At the tip of a glass lifter's boom, a pair of side plates carries the tilting head's shafts and, further back, the tilt cylinder. Design one plate.

Datum: tilt shaft's axis; x back along the boom, z up, in mm.

- Shaft bosses, 53 diameter, at (0, 0) and (115, 0).
- Cylinder trunnion, 25 diameter, at (433, 188); its 66 flange has five M6 screws on a 50 circle.
- Trunnion load per plate: 23 kN forward, anywhere from 14° upward to 14° downward; 12 kN rearward.
- Valve on two M8 screws at (198, −30) and (198, 2).
- Boom tube: 80 square along z = 0. The plate is fixed to spacers on its side.
- A tie, 8 thick, is welded between the two plates; its underside runs from (189, 81) to (364, 126).
- With the boom in, a collar starts at x = 225 and reaches z = ±55, with screw heads to 60. A larger one starts at 305 and reaches 70.

300 plates a year.

The plate has to hold the cylinder behind and above the boom's tip, yet let the next section's collar come right up to it. So it is a deep body on the tube with a neck that rises over the collars.

The body ends at x = 220, 5 mm before the collar. A notch separates it from the neck, whose lower edge starts at (170, 76) and climbs to (418, 140), clear of both collars.

It is laser-cut from 10 mm S355. The neck's root is about 79 mm deep. The trunnion's pull passes up to 137 mm from its middle: 23 kN × 0.137 m = 3.15 kN m, or 300 MPa, plus 30 direct. That is about 330 of 355 MPa at the most the cylinder can pull. The tie along the lower edge keeps the two necks from bending sideways.

Boss holes are 53.4. The trunnion hole is reamed in line after welding, so that both sides agree, and the screw holes are tapped in the plate.

The part in build123d (millimetres):

```python
"""Nose plate, drawn flat: y here is the brief's z, and the thickness runs along z."""

import math
from build123d import *

NOSE_T, NOSE_FRONT_R, NOSE_BOTTOM, NOSE_BACK = 10, 70, -58, 220
NOSE_EDGE = [(170, 76), (418, 140)]
NOSE_BOSS_D = 53
ROCKER_AT, TRUNNION_AT = (115, 0), (433, 188)
TRUNNION_D = 25
TRUNNION_PCD = 50
TRUNNION_SCREWS = 5
DIVERTER_SCREWS = [(198, -30), (198, 2)]
CUT = Mode.SUBTRACT


def sin(angle):
    return math.sin(math.radians(angle))


def cos(angle):
    return math.cos(math.radians(angle))


def polar(radius, angle, centre=(0, 0)):
    return centre[0] + radius * cos(angle), centre[1] + radius * sin(angle)


TRUNNION_HOLES = [polar(TRUNNION_PCD / 2, 90 + 360 * k / TRUNNION_SCREWS) for k in range(TRUNNION_SCREWS)]


def holes(points, diameter):
    with Locations(*points):
        Circle(diameter / 2, mode=CUT)


def contour(*corners, mode=Mode.ADD):
    """A polygon of corners (x, y) or (x, y, radius)."""
    face = Face(Wire.make_polygon([corner[:2] for corner in corners]))
    for x, y, radius in (corner for corner in corners if len(corner) == 3):
        face = face.fillet_2d(radius, [face.vertices().sort_by_distance((x, y, 0))[0]])
    add(face, mode=mode)


x, z = TRUNNION_AT
with BuildPart() as plate:
    with BuildSketch():
        contour((-NOSE_FRONT_R + 16, NOSE_BOTTOM, 20), (NOSE_BACK, NOSE_BOTTOM, 10), (NOSE_BACK, 48, 6), (170, 48, 6), (*NOSE_EDGE[0], 10), (*NOSE_EDGE[1], 60), (x + 44, z - 40, 36), (x + 44, z + 46, 40),
                (300, 204, 200), (150, 153, 300), (-NOSE_FRONT_R + 16, 60, 46))
        holes([(0, 0), ROCKER_AT], NOSE_BOSS_D + 0.4)
        holes([TRUNNION_AT], TRUNNION_D)
        holes([(x + u, z + v) for u, v in TRUNNION_HOLES], 6)
        holes(DIVERTER_SCREWS, 8)
    extrude(amount=NOSE_T)

result = plate.part
```
